A pallet shuttle raises its load by cranks on two cross shafts. This part carries one end of such a shaft in the welded steel frame. Positions are from the shaft's axis, along the lane toward the vehicle's end and upward.

- Frame cross plates, to which it is joined: faces at −226 and +85 mm.
- Floor sheet at −77 mm; lowered deck about 99 mm above the axis.
- Flanged bearing unit on one face: M12 bolts at ±65 mm on the axis line, and 8 mm locating pins at ±48, +15 mm.
- The shaft comes down from above with bearings and its 66 mm cranks already fitted; the crank turns within this part's thickness.
- In two of the four places a chain tensioner is held by M8 bolts at −136 and −116 mm, on the axis line.
- Load: 5.2 kN down and 3.0 kN along the lane.
- 800 a year.

The shaft arrives with its cranks on, so a closed hole is no use. I cut a slot 72 mm wide, open at the top, which leaves 3 mm on each side of the crank. The plate is 12 mm S355, laser-cut and welded between the cross plates.

The slot's round floor leaves 41 mm of plate below it. Taken as simply supported at both ends, and with the down load entering at the two pins, that section sees about 196 N m: 196,000/(12 × 41²/6) = 58 MPa. Even if the chain's pull doubled that, S355 has ample reserve.

The 8 mm pin holes fix the bearing's place, and the 13 mm bolt holes only clamp. The pin holes are drilled after welding, in one jig for the four plates, so weld distortion doesn't tilt the shafts. Each pin presses on 8 × 12 mm of plate, about 31 MPa at 6 kN for the pair. Every plate gets the tensioner's two M8 threads, so there is one part number. A 54 × 70 mm window with 12 mm corners lightens the long end.

The part in build123d (millimetres):

```python
"""Cheek. Masked for coating where the bearing unit and its bolts' heads lie.

x runs along the lane from the vehicle's middle toward its end, and y up; the shaft's axis is at (LIFT_Y, LIFT_Z), which is (570.9, 84).
"""

import math
from build123d import *

CLEAR = {3: 3.4, 4: 4.5, 5: 5.5, 6: 6.6, 8: 9, 10: 11, 12: 13}
FRAME_Z0, FRAME_Z1 = 7, 136  # top
SIDE_T = 12
CROSS_T, INNER_CROSS_Y, OUTER_CROSS_Y = 6, 339, 656  # inner faces of the cross plates
WINDOW_Z, WINDOW_R = (40, 110), 12  # lightening window: its lower and upper edge, and its corners
CHEEK_WINDOW = (362, 416)
CHAIN_10B = dict(pitch=15.875, roller=10.16, inside=9.65, link=13.28, pin=5.08, width=19.6, high=14.73, waist=11.8, plate=1.6, tooth=9.1)
PINION_TEETH, LIFT_TEETH = 15, 25
LIFT_LINKS = 92
TENSIONER_Y = 445
TENSIONER_BOLT_Y = 10


def pitch_radius(chain, teeth):
    return chain["pitch"] / 2 / math.sin(math.pi / teeth)


def centre_distance(chain, small, large, links):
    """Distance between two sprockets at which a chain of so many pitches is taut."""
    step, distance = pitch_radius(chain, small) - pitch_radius(chain, large), links * chain["pitch"] / 2
    for _ in range(8):
        lean = math.asin(step / distance)
        distance = (links - small * (0.5 + lean / math.pi) - large * (0.5 - lean / math.pi)) * chain["pitch"] / 2 / math.cos(lean)
    return distance


UCFL207 = dict(long=161, wide=90, bolts=130, flange=15, high=34, middle=19, bore=35, seat=72, ring=42.9, short=17.5, outer=20, rim=46.1, grub=8, end=7)
UNIT_BOLT = 12
UNIT_PIN_D = 8
UNIT_PINS = [(-48, 15), (48, 15)]  # from the shaft, along the lane and up; the cheeks are drilled for them in one jig after welding, which levels the deck
SHAFT_WAY = 6  # play of a shaft in its open slot
LIFT_Y, LIFT_Z = centre_distance(CHAIN_10B, PINION_TEETH, LIFT_TEETH, LIFT_LINKS), 84
CRANK_D = 66
UNDER = (Align.CENTER, Align.CENTER, Align.MAX)
UP = (0, 0, 1)
RIGHT = (1, 0, 0)


def on(point, way, x_way=None):
    """A place whose z points that way."""
    return Plane(point, x_way or (UP if way[0] else RIGHT), way).location


def holes(points, z, d, depth, sink=0, way=UP):
    """Holes into a face of the piece in hand, at (x, y) on the level z, or at (x, y, z); sink: a 90 degree countersink."""
    with Locations(*[on((*p, z)[:3], way) for p in points]):
        Cylinder(d / 2, depth, align=UNDER, mode=Mode.SUBTRACT)
        if sink:
            Cone(d / 2, sink / 2, (sink - d) / 2, align=UNDER, mode=Mode.SUBTRACT)


def opening(xs, ys, radius=0, mode=Mode.SUBTRACT):
    """A rectangle between two x and two y, in the sketch in hand."""
    with Locations((sum(xs) / 2, sum(ys) / 2)):
        if radius:
            RectangleRounded(abs(xs[1] - xs[0]), abs(ys[1] - ys[0]), radius, mode=mode)
        else:
            Rectangle(abs(xs[1] - xs[0]), abs(ys[1] - ys[0]), mode=mode)


def open_slot(x, z, top, wide):
    """A slot with a round floor, through which a shaft is lowered."""
    with Locations((x, z)):
        Circle(wide / 2, mode=Mode.SUBTRACT)
    opening((x - wide / 2, x + wide / 2), (z, top))


CHEEK_BOLTS = [(LIFT_Y + s * UCFL207["bolts"] / 2, LIFT_Z) for s in (-1, 1)]
CHEEK_PINS = [(LIFT_Y + y, LIFT_Z + z) for y, z in UNIT_PINS]
TENSIONER_HOLES = [(TENSIONER_Y + s * TENSIONER_BOLT_Y, LIFT_Z) for s in (-1, 1)]

with BuildPart() as cheek:
    with BuildSketch():
        opening((INNER_CROSS_Y + CROSS_T, OUTER_CROSS_Y), (FRAME_Z0, FRAME_Z1), mode=Mode.ADD)
        opening(CHEEK_WINDOW, WINDOW_Z, WINDOW_R)
        open_slot(LIFT_Y, LIFT_Z, FRAME_Z1, CRANK_D + SHAFT_WAY)
    extrude(amount=SIDE_T)
    holes(CHEEK_BOLTS, SIDE_T, CLEAR[UNIT_BOLT], SIDE_T)
    holes(CHEEK_PINS, SIDE_T, UNIT_PIN_D, SIDE_T)
    holes(TENSIONER_HOLES, SIDE_T, 8, SIDE_T)

result = cheek.part
```
